Close the rear of a robot joint, and cool its drive board.

Datum: the barrel's axis where it crosses the rim, z outward. The rim is 116 mm outside and 108 mm inside, on a plane that rises 15° toward x. Four M3 threads lie at a radius of 51 mm, each at the bottom of a 6 mm counterbore: at ±52° the seats are at z = 6.8, at ±130° at z = −10.4. A 3 mm foam seal lies on the rim and must end up 2 mm thick.

The drive board, 48 mm in radius, has its upper face at z = 17.2. Round the axis of each of the four screws it is notched to a radius of 6 mm, which leaves room for a boss. A soft pad on it, 22 mm across and 6 mm thick, centred at (−20.5, −11.5), carries the heat and should be pressed to 5 mm.

The joint works at up to 55 °C, is hosed down (IP66), and may be knocked. People work beside it, so no sharp edges. 3,000 a year.

Heat rules out plastic, and 3,000 a year pay for a die, so this is A380, pressure die cast. The wall is 2.2 mm, with 1.5° of draft and a slightly crowned top.

Four feet pass through the foam and stand on the threaded seats, metal on metal. They set the foam at 2 mm, a squeeze of one third, whatever the screws' torque. The foam sits in a rebate, and the cap's edge hangs 0.8 mm clear of the rim, so only the feet locate it.

A round boss, 22 mm across at its face, reaches down to z = 22.2, 5 mm above the board, and presses the heat pad.

The screws sit in notches in the 10 mm rounded edge, each with a flat for a sealing washer, since the holes lead inside. A collar 1.2 mm proud runs along the rim and gives the rebate its outer wall.

People work beside the joint, and the collar stands proud of the barrel. Left plain, its lower outer edge would be sharp, and as acute as about 75° at the back, so it is rounded to 0.5 mm. The edges where the four notches break the cap's outside would be sharp too. The model shows them plain, as is common for small radii on castings, and a note on the drawing has the die give them 0.5 mm.

The model, in CadQuery:

```python
"""Large cap. The origin lies on the barrel's axis, 44 mm below the brief's datum; the axes point the same way."""

from math import atan, cos, radians, sin, tan
import cadquery as cq

SLANT, COLLAR_SLANT = 15, 12  # of the seam under each cap, and of the ledge of the cap's collar
COLLAR_PROUD, COLLAR_EDGE = 1.2, 0.5  # how far it stands out, and the radius of its lower edge
CAP_WALL, CAP_DRAFT, CAP_CROWN = 2.2, 1.5, 1
HEAT_PAD_GAP = 5
SEAM_GAP = 0.8
GASKET_GAP = 2
SEAL_WASHER = 1  # under each cap screw
BOARD = 1.6
BOARD_SPACING = 7
CLEAR = {2.5: 2.9, 3: 3.4, 4: 4.5, 6: 6.6, 8: 8.4}
HEAD = {2.5: 4.5, 3: 5.5, 4: 7, 6: 10, 8: 13}  # ISO 4762


class Large:
    """J1 to J3. The origin is where the neck's axis (+x) meets the joint's; the cap is at +z, the output at -z."""
    r, top, seam = 58, 72, 44
    collar, cap_edge = 8, 10

    class cap_screw:
        d, r, near, far, head = 3, 51, (52, -52), (130, -130), 66

    # everything from here on lies inside
    web_z = 24
    pillar = 27

    class heat_pad:
        r, at = 11, (-20.5, -11.5)


def polar(r, angle):
    return r * cos(radians(angle)), r * sin(radians(angle))


def above(slant, z, gap=0):
    """The space above a plane that crosses the axis at z and rises towards +x."""
    a = radians(slant)
    plane = cq.Plane(origin=(0, 0, z), xDir=(cos(a), 0, sin(a)), normal=(-sin(a), 0, cos(a)))
    return cq.Workplane(plane).workplane(offset=gap).rect(300, 300).extrude(100)


def cap_angles(s):
    return s.cap_screw.near + s.cap_screw.far


def at_screws(s, tool):
    """Copies of a solid that was drawn at angle 0."""
    return cq.Workplane("XY").newObject([tool.rotate((0, 0, 0), (0, 0, 1), a).val() for a in cap_angles(s)])


def cap_seats(s):
    """The middles of the spot faces on which the cap's bosses stand."""
    places = [polar(s.cap_screw.r, a) for a in cap_angles(s)]
    return [(x, y, round(s.seam + x * tan(radians(SLANT)) - 1.6, 1)) for x, y in places]


def dome(s, inset):
    low = s.seam - s.r * tan(radians(SLANT)) - 5
    r, top = s.r - inset, s.top - inset
    edge = r - (top - CAP_CROWN - low) * tan(radians(CAP_DRAFT))
    half = atan(CAP_CROWN / edge)  # half the angle of the crown's arc
    crown_r = edge / sin(2 * half)
    return (
        cq.Workplane("XZ")
        .moveTo(0, low)
        .lineTo(r, low)
        .lineTo(edge, top - CAP_CROWN)
        .threePointArc((crown_r * sin(half), top - crown_r * (1 - cos(half))), (0, top))
        .close()
        .revolve(360, (0, 0, 0), (0, 1, 0))
        .faces("%CONE").edges(">Z")
        .fillet(s.cap_edge - inset)
    )


def cap_skin(s):
    """The dome, and the collar along its rim, which is widest at the back."""
    low, r = s.seam - s.r * tan(radians(SLANT)) - 2, s.r + COLLAR_PROUD
    return (
        cq.Workplane("XZ")
        .polyline([(0, low), (r + 0.3, low), (r + 0.3 - (s.top - low) * tan(radians(1)), s.top), (0, s.top)])
        .close()
        .revolve(360, (0, 0, 0), (0, 1, 0))
        .cut(above(COLLAR_SLANT, s.seam + s.collar))
        .faces("%PLANE").faces(">Z").edges()
        .fillet(COLLAR_PROUD)
        .union(dome(s, 0))
    )


def cap_room(s):
    """A boss reaches down to the pad that takes the drive board's heat, and a rebate in the rim holds the gasket"""
    rebate = cq.Workplane("XY").circle(s.r - 0.2).extrude(s.top).cut(above(SLANT, s.seam, GASKET_GAP))
    # The bosses of the cap screws, each run out into the wall
    low, high = HEAD[s.cap_screw.d] + 2.4, HEAD[s.cap_screw.d] + 5.6
    boss = (
        cq.Workplane("XY", origin=(s.cap_screw.r + 10, 0, 10))
        .slot2D(20 + low, low)
        .workplane(offset=s.top - 10)
        .slot2D(20 + high, high)
        .loft()
    )
    pad_boss = cq.Solid.makeCone(
        s.heat_pad.r, s.heat_pad.r + 2, 5, cq.Vector(*s.heat_pad.at, drive_board_z(s) + BOARD + HEAT_PAD_GAP)
    )
    return dome(s, CAP_WALL).cut(at_screws(s, boss)).cut(cq.Workplane(obj=pad_boss)).union(rebate)


def cap_feet(s):
    """They locate the cap and limit the gasket's squeeze"""
    r = HEAD[s.cap_screw.d] / 2
    return cq.Workplane("XY").newObject([cq.Solid.makeCone(r - 0.1, r, 5, cq.Vector(*seat)) for seat in cap_seats(s)])


def cap_screw_wells(s):
    """Notches in the cap's rounded edge, each with a seat for the screw's sealing washer."""
    # Their outer edges are plain here: by the drawing's note, the die rounds them to 0.5
    screw = s.cap_screw
    width = HEAD[screw.d] + 1.5
    washer_seat = cq.Solid.makeCone(
        HEAD[screw.d] / 2 + 0.5, HEAD[screw.d] / 2 + 0.6, SEAL_WASHER, cq.Vector(screw.r, 0, screw.head - SEAL_WASHER)
    )
    well = (
        cq.Workplane("XY", origin=(screw.r + 5, 0, screw.head))
        .slot2D(10 + width, width)
        .extrude(s.top - screw.head, taper=-3)
        .union(cq.Workplane(obj=washer_seat))
    )
    return at_screws(s, well)


def encoder_board_z(s):
    return s.web_z + s.pillar


def drive_board_z(s):
    return encoder_board_z(s) + BOARD + BOARD_SPACING


s = Large

cap = (
    cap_skin(s)
    .intersect(above(SLANT, s.seam, SEAM_GAP))
    .faces("%PLANE").faces("<Z").edges()
    .fillet(COLLAR_EDGE)  # while the underside is still one plain face
    .cut(cap_room(s))
    .union(cap_feet(s))
    .cut(cap_screw_wells(s))
)
cap = (
    cap.copyWorkplane(cq.Workplane("XY", origin=(0, 0, s.cap_screw.head)))
    .pushPoints([polar(s.cap_screw.r, a) for a in cap_angles(s)])
    .hole(CLEAR[s.cap_screw.d])
)

result = cap
```
